- Cross frame between a drone's parachute bay and its motor bay. It joins two bay walls, two motor rails and the hull.
- Datum: the motor's axis; x sideways, z up. Frame position: 540 mm aft of the nose.
- Bay walls, 3 mm thick, inner faces at x ±90, tabs 20 mm high about z 0, from the front.
- Motor rails, 3 mm thick, inner faces at x ±27, tabs 16 mm high about z 0, from behind.
- A deck lies on top, underside at z 24.
- The hull is bonded to the frame; the cover above lifts off, and must stay free of it.
- Motor screws: four M3 on a 25 mm circle, on the diagonals, 70 mm behind; a driver must reach them from the front, before the parachute's tub is bonded in and closes that way.
- Motor leads pass near x 101, with a 21 × 9 mm connector on them. The joined connector is then tied to the rear face at x 68.
- The motor's controller sits ahead of the frame, outside the bay wall on the same side. Its cooling air leaves round the motor, so it must pass the frame.
- The motor and propeller, 0.3 kg about 100 mm behind, see 31 g on landing: 91 N.
- 150 a year.

The walls and rails that this frame joins are flat plates with tabs, so it is a flat plate too: 3 mm plywood, cut by laser in one pass with all its slots.

The outline follows the hull and cover out to x ±130. The lower edge makes a long bond with the hull, which shares the motor's load with the skin; the upper edge stays 0.2 mm clear of the cover. The top is cut level at z 24 to seat the deck. The slots for walls and rails are 0.2 mm larger than the tabs.

Four 8 mm holes in line with the motor's screws let a long driver through. The lead window is 11 × 23 mm, 2 mm more than the connector each way, so the lead can be threaded with its connector already on. Two slots at x 68, above and below the connector's place, take a cable tie that keeps the leads from pulling on it.

Two more windows, 12 × 16 mm, sit at x ±118. The one at x 118 lets the controller's cooling air through to the motor bay; the other matches it.

The model, in FreeCAD:

```python
"""Rear bulkhead, drawn flat: x runs toward the left wing, y is the brief's z, and the thickness runs forward from the rear face."""

import math
import FreeCAD as App
import Part
from FreeCAD import Vector

HANDS = (1, -1)  # left, right
PLY, SLOT_PLAY, GLUE = 3, 0.2, 0.1
THICK, EDGE = 0.11, 2
REFLEX = 0.16
REFLEX_AT = 0.6
PLUG_L = 12
CUFF_GAP = 0.7
CUFF_BLEND = (148, 174)
DROOP, DROOP_Y = 20, 160
BODY_PLAN = [(0, 1, 664), (20, 5, 653), (40, 15, 635), (60, 31, 620), (80, 52, 608), (100, 77, 599), (120, 104, 591), (140, 128, 585), (160, 149, 579), (176, 160, 576), (200, 161, 576)]
WAIST_Y, HIP_Y, NECK_RUN = 430, 520, 35
DOME = [(0, 265, 85, 72, 54, 29, 26), (20, 265, 84.7, 71.5, 53, 30, 23), (40, 265, 83.7, 70, 50, 28, 11), (60, 265, 81.8, 68, 47, 23, 5), (80, 265, 78.6, 64, 43, 20, 4),
        (100, 268, 74, 59, 37, 16, 3), (120, 272, 68, 51, 28, 12, 3), (140, 278, 58, 40, 19, 9, 2), (160, 285, 40, 25, 12, 7, 2), (200, 290, 28, 19, 9, 6, 2)]
BELLY_Z = 51
BELLY = [(0, 205, BELLY_Z, BELLY_Z, 43, 27, 26), (20, 205, BELLY_Z, BELLY_Z, 43, 28, 23), (40, 205, BELLY_Z, BELLY_Z, 42, 26, 11), (60, 205, BELLY_Z, BELLY_Z, 40, 21, 5), (80, 205, BELLY_Z, BELLY_Z, 36, 18, 4),
         (100, 220, 49, 47, 30, 14, 3), (120, 240, 43, 39, 23, 11, 3), (140, 260, 34, 29, 16, 9, 2), (160, 280, 24, 19, 11, 7, 2), (200, 290, 19, 15, 9, 6, 2)]
REAR_Y = 540
DECK_Z = 24
BAY_X = 90
RAIL_X = 27
REAR_HALF = 130
WALL_TENON = (0, 20)
RAIL_TENON = (0, 16)
MOTOR_PLUG_X = 62
MOTOR_PLUG_W = 21
MOTOR_PLUG_H = 9
MOTOR_WINDOW_X = 101.5
TIE_W = 3.6
MOTOR_PCD = 25


def fair(rows, at):
    """The row between the given ones, on curves that pass through them and never overshoot."""
    k = min(max(sum(r[0] <= at for r in rows) - 1, 0), len(rows) - 2)
    step = rows[k + 1][0] - rows[k][0]
    t = (at - rows[k][0]) / step

    def slope(i, c):
        p, q = ((rows[j + 1][c] - rows[j][c]) / (rows[j + 1][0] - rows[j][0]) for j in (max(i - 1, 0), min(i, len(rows) - 2)))
        return 2 * p * q / (p + q) if p * q > 0 else 0

    return [(1 + 2 * t) * (1 - t) ** 2 * rows[k][c] + t * t * (3 - 2 * t) * rows[k + 1][c] + step * t * (1 - t) * ((1 - t) * slope(k, c) - t * slope(k + 1, c))
            for c in range(1, len(rows[0]))]


def spread(first, last, count):
    return [first + (last - first) * k / (count - 1) for k in range(count)]


def quarter(run, length):
    """Height of a quarter ellipse of that length, from 0 to 1."""
    return math.sqrt(max(1 - (1 - min(run / length, 1)) ** 2, 0))


def foil_z(u, side, chord):
    """Height of the upper (1) or lower (-1) surface at the fraction u of the chord: NACA thickness on a reflexed camber line."""
    half = 5 * THICK * (0.2969 * math.sqrt(u) - 0.126 * u - 0.3516 * u**2 + 0.2843 * u**3 - 0.1036 * u**4)
    return chord * (REFLEX * u * (1 - u) * (REFLEX_AT - u) + side * half) + side * EDGE / 2 * math.sqrt(u)


def curve(points):
    spline = Part.BSplineCurve()
    spline.interpolate(Points=points, Parameters=[float(k) for k in range(len(points))])
    return spline.toShape()


def across(rows, x):
    return fair([(-rows[1][0], *rows[1][1:]), *rows], abs(x))


def rim_z(y):
    """The seam between cover and hull droops toward the nose."""
    return -DROOP * max(1 - y / DROOP_Y, 0)


def shell_z(x, y, side):
    """Inside of the cover (1) or hull (-1): the pod, which blends into a cuff round the wing's root."""
    lead, trail = across(BODY_PLAN, x)
    crest_y, crest, waist, hip, neck, edge = across(DOME if side > 0 else BELLY, x)
    y = min(max(y, lead), trail)
    roof = fair([(0, crest), (crest_y, crest), (WAIST_Y, waist), (HIP_Y, hip), (trail - NECK_RUN, neck), (trail, edge)], y)[0]
    rim = side * rim_z(lead)
    pod = rim + (roof - rim) * quarter(y - lead, crest_y - lead)
    cuff = side * foil_z((y - lead) / (trail - lead), side, trail - lead) + CUFF_GAP * quarter(y - lead, 10)
    t = min(max((abs(x) - CUFF_BLEND[0]) / (CUFF_BLEND[1] - CUFF_BLEND[0]), 0), 1)
    return side * (pod + (cuff - pod) * t * t * (3 - 2 * t)) * quarter(trail - y, 2 + 0.7 * edge)


def lining(side, x, y, dx=0, dy=0, gap=2 * GLUE):
    """Height of a frame's edge that lies in the shell, for a frame dx or dy thick."""
    return side * (min(side * shell_z(x, y, side), side * shell_z(x + dx, y + dy, side)) - gap)


def holes(places, d):
    return [Part.makeCylinder(d / 2, PLY, Vector(x, y, 0)) for x, y in places]


def block(x, y, width, height):
    return Part.makeBox(width, height, PLY, Vector(x - width / 2, y - height / 2, 0))


def windows(places, width, height, radius):
    cutters = []
    for x, y in places:
        box = block(x, y, width, height)
        corners = [e for e in box.Edges if e.BoundBox.ZLength > PLY / 2]
        cutters.append(box.makeFillet(radius, corners))
    return cutters


def mortises(places, width, height):
    return [block(x, y, width + SLOT_PLAY, height + SLOT_PLAY) for x, y in places]


def bulkhead_outline(y, half, thickness=PLY, top=None, bond=2 * GLUE):
    places = spread(-half, half, 2 * round(half / 7) + 1)
    upper = [Vector(x, lining(1, x, y, dy=thickness), 0) for x in places]
    lower = [Vector(x, lining(-1, x, y, dy=thickness, gap=bond), 0) for x in places]
    outline = Part.Wire([curve(lower), Part.makeLine(lower[-1], upper[-1]), curve(upper), Part.makeLine(upper[0], lower[0])])
    plate = Part.Face(outline).extrude(Vector(0, 0, thickness))
    if top:
        plate = plate.cut(Part.makeBox(3 * half, 100, thickness, Vector(-1.5 * half, top, 0)))
    return plate


def motor_screws():
    angles = [math.radians(45 + 90 * k) for k in range(4)]
    return [(MOTOR_PCD / 2 * math.cos(a), MOTOR_PCD / 2 * math.sin(a)) for a in angles]


bulkhead = bulkhead_outline(REAR_Y, REAR_HALF, top=DECK_Z)
cutters = mortises([(h * (BAY_X + PLY / 2), WALL_TENON[0]) for h in HANDS], PLY, WALL_TENON[1])
cutters += mortises([(h * (RAIL_X + PLY / 2), RAIL_TENON[0]) for h in HANDS], PLY, RAIL_TENON[1])
cutters += windows([(MOTOR_WINDOW_X, 0)], MOTOR_PLUG_H + 2, MOTOR_PLUG_W + 2, 1.5)  # the controller's socket passes it
cutters += windows([(MOTOR_PLUG_X + PLUG_L / 2, s * (MOTOR_PLUG_W / 2 + 1.25)) for s in (1, -1)], TIE_W + 1, 2.5, 0.5)
cutters += holes(motor_screws(), 8)  # for the driver
cutters += windows([(h * 118, 0) for h in HANDS], 12, 16, 4)
bulkhead = bulkhead.cut(cutters)

result = bulkhead
Part.show(result)
```
